- Holds two live charging strips at the back of a self-driving robot, which reverses into a dock, sometimes a few degrees askew.
- Datum: middle of the flat mounting face; x level, y up, z toward the dock.
- Strips: 96 x 10 mm with round ends, 16 mm deep, lying level at y ±25. Their fronts are curved, 4 mm lower toward the ends.
- Each strip has two M5 threads in its back at x ±30. Screws come from behind the mounting face.
- 24 V, 8 A. The strips must touch the dock before anything else does.
- Pushing force: 400 N at most.
- Alcohol and peroxide wipes.
- 100 robots a year, one each.

The block must insulate, shrug off cleaners and take a shove. Acetal does all three and mills cleanly. At this volume a mould for so plain a shape isn't worth its price.

It measures 118 x 72 mm and is 34 mm deep in the middle. Its front falls 6 mm toward the ends in an arc that follows the strips, so an askew approach meets a slope and not a corner.

Each strip lies in a slot with 0.2 mm of play per side. The slot's floor is 22 mm above the mounting face, so the strip is held over 12 mm at the middle and stands about 4 mm proud along its length.

Four 5.5 mm holes let the M5 screws pull the strips down onto the floor. Between the slots stand about 40 mm of plastic. The 400 N spreads over some 1,800 mm², about 0.2 MPa.

The model, in CadQuery:

```python
"""Charging block."""

import cadquery as cq

CLEAR = {2: 2.4, 2.5: 2.9, 3: 3.4, 4: 4.5, 5: 5.5, 6: 6.6, 8: 9, 10: 10.5}
CHARGE_BLOCK = (118, 72, 34)
CHARGE_CROWN = 6
STRIP, STRIP_PITCH, STRIP_SCREWS, STRIP_SEAT = (96, 10, 16), 50, 60, 22


def crowned(length, height, crown):
    """A section across y whose front is an arc."""
    return (
        cq.Workplane("XZ")
        .moveTo(-length / 2, height - crown)
        .lineTo(-length / 2, 0)
        .lineTo(length / 2, 0)
        .lineTo(length / 2, height - crown)
        .threePointArc((0, height), (-length / 2, height - crown))
        .close()
    )


length, height, depth = CHARGE_BLOCK
seat = cq.Workplane("XY", origin=(0, 0, STRIP_SEAT))
slots = seat.rarray(1, STRIP_PITCH, 1, 2).slot2D(STRIP[0] + 0.4, STRIP[1] + 0.4).extrude(depth)
holes = seat.rarray(STRIP_SCREWS, STRIP_PITCH, 2, 2).circle(CLEAR[5] / 2).extrude(-STRIP_SEAT)

result = crowned(length, depth, CHARGE_CROWN).extrude(height / 2, both=True).cut(slots).cut(holes)
```
